A hand-turned steel feed knob pushes a tailstock's point against the work. This part takes the reaction and passes it to the block around the knob, without turning itself. Lengths are in mm from the front wall of the knob's groove.

- Groove: 9 in diameter, 7.1 wide, between solid 15.835 shoulders that cannot be taken off.
- Block's bore around it: 15.875 H7. Knob and collar slide in together.
- A fixed steel dog, 3.5 in diameter, enters radially at 4.05 and reaches to 5.6 from the axis.
- The groove's front wall pushes backwards with 500 N, and turns slowly against this part in grease.
- Total end play of the knob: about 0.2.
- 2,000 a year.

A closed ring cannot pass the shoulders, and two loose halves would be awkward to hold while entering the bore. A horseshoe goes on sideways in one piece, and the bore then shuts it in.

I turn it from phosphor bronze, which runs well on greased steel. It is 7 mm long and 15.835 mm outside with a 9.5 mm hole, then milled open to the same 9.5 mm. The thrust face that remains is 91 mm², so 500 N gives 5.5 MPa.

The dog enters a 3.6 mm cross hole. Its 0.1 mm of clearance and another 0.1 mm in the groove make up the end play. The hole sits 4 mm from the thrust face and 3 mm from the other, which puts the thicker wall where the thrust presses on the dog. Pressure there is 500 / (3.5 × 2.3) = 62 MPa, but nothing slides.

CAD program (build123d, mm):

```python
"""Thrust collar. A greased bronze horseshoe in the knob's groove. It stands still in the bore, and takes the feed's thrust on its flat face. Z runs forwards from its rear face to the thrust face, opposite to the brief's lengths."""

from build123d import *

BORE = 5 / 8 * IN  # reamed H7
JOURNAL_PLAY = 0.04
RETAINER_DOG = 3.5
DOG_SIDE_PLAY = 0.1
COLLAR_L = 7
COLLAR_BORE = 9.5
COLLAR_DOG_Z = 3
JOURNAL_D = BORE - JOURNAL_PLAY
COLLAR_HOLE = RETAINER_DOG + DOG_SIDE_PLAY
UP = (Align.CENTER, Align.CENTER, Align.MIN)

with BuildPart() as collar:
    Cylinder(JOURNAL_D / 2, COLLAR_L, align=UP)
    Hole(COLLAR_BORE / 2)
    Box(JOURNAL_D, COLLAR_BORE, COLLAR_L, align=(Align.MAX, Align.CENTER, Align.MIN), mode=Mode.SUBTRACT)
    with Locations(Plane.YZ), Locations((0, COLLAR_DOG_Z)):
        Hole(COLLAR_HOLE / 2)

result = collar.part
```
